- Fixes flat equipment plates to a round crossbar under a drone, and lets each plate be set at any angle round the bar.
- Bar: 14 mm aluminium tube, 1.5 mm wall, which must not be drilled here. Its ends are free during assembly. Datum: the bar's axis.
- Plate: its face lies 9.5 mm from the axis. Each clamp has two 3.4 mm holes in it, 10.5 mm to either side of the axis.
- Screws: M3 × 20 button heads, driven from the plate's far side. Plate and any washer take up 3 mm of their length.
- Load: two clamps share a pump plate of about 0.75 kg, centred 140 mm from the bar. In a landing at three times its weight, each holds 1.5 N m against turning.
- Exposed to spray mist and vibration.
- 1,200 a year.

The plate needs two screws anyway, so one of them also does the clamping. The clamp is a 28 × 19 × 12 mm block of 6061-T6, milled and anodised, with a 14 mm bore and a 3 mm slit on one side.

Both screw holes run through the block. On the closed side the hole is tapped all the way and only holds the plate. On the slit side the half next to the plate is opened to 3.4 mm, so the screw passes it, catches the far half and draws the slit shut. The screw reaches 17 mm into the block, which leaves 6 mm of thread beyond the slit, twice its diameter.

With 1 kN in that screw, at least 1 kN presses each half on the bar. At a friction of 0.15 this holds 2 × 0.15 × 1,000 × 7 mm = 2.1 N m, above the 1.5 needed. The bore's mouth is chamfered for sliding onto the bar.

The part in CadQuery (millimetres):

```python
"""Bar clamp. A slit collar on the crossbar. Two screws hold a plate under it, and one of them draws the slit shut."""

import cadquery as cq

SIDES = (1, -1)
CLEAR = {3: 3.4, 4: 4.5, 5: 5.5}  # clearance holes
LEAD_IN = 0.4
CLIP_SLIT = 3
BAR_D = 14
BAR_CLAMP_L, BAR_CLAMP_W, BAR_CLAMP_H, BAR_CLAMP_BOLT = 12, 28, 9.5, 10.5

underside = cq.Workplane("XY", origin=(0, 0, -BAR_CLAMP_H))
slit = cq.Workplane("XY").box(BAR_CLAMP_L, BAR_CLAMP_W, CLIP_SLIT, centered=(True, False, True))

clamp = (
    cq.Workplane("XY")
    .box(BAR_CLAMP_L, BAR_CLAMP_W, 2 * BAR_CLAMP_H)
    .edges("|X")
    .fillet(1)
    .faces("<X")
    .workplane(origin=(0, 0, 0))
    .cskHole(BAR_D, BAR_D + 2 * LEAD_IN, 90)
    .cut(slit)
    .copyWorkplane(underside)
    .pushPoints([(0, s * BAR_CLAMP_BOLT) for s in SIDES])
    .circle(3 / 2)
    .extrude(2 * BAR_CLAMP_H, combine="cut")
    .copyWorkplane(underside)
    .moveTo(0, BAR_CLAMP_BOLT)
    .circle(CLEAR[3] / 2)
    .extrude(BAR_CLAMP_H, combine="cut")
)

result = clamp
```
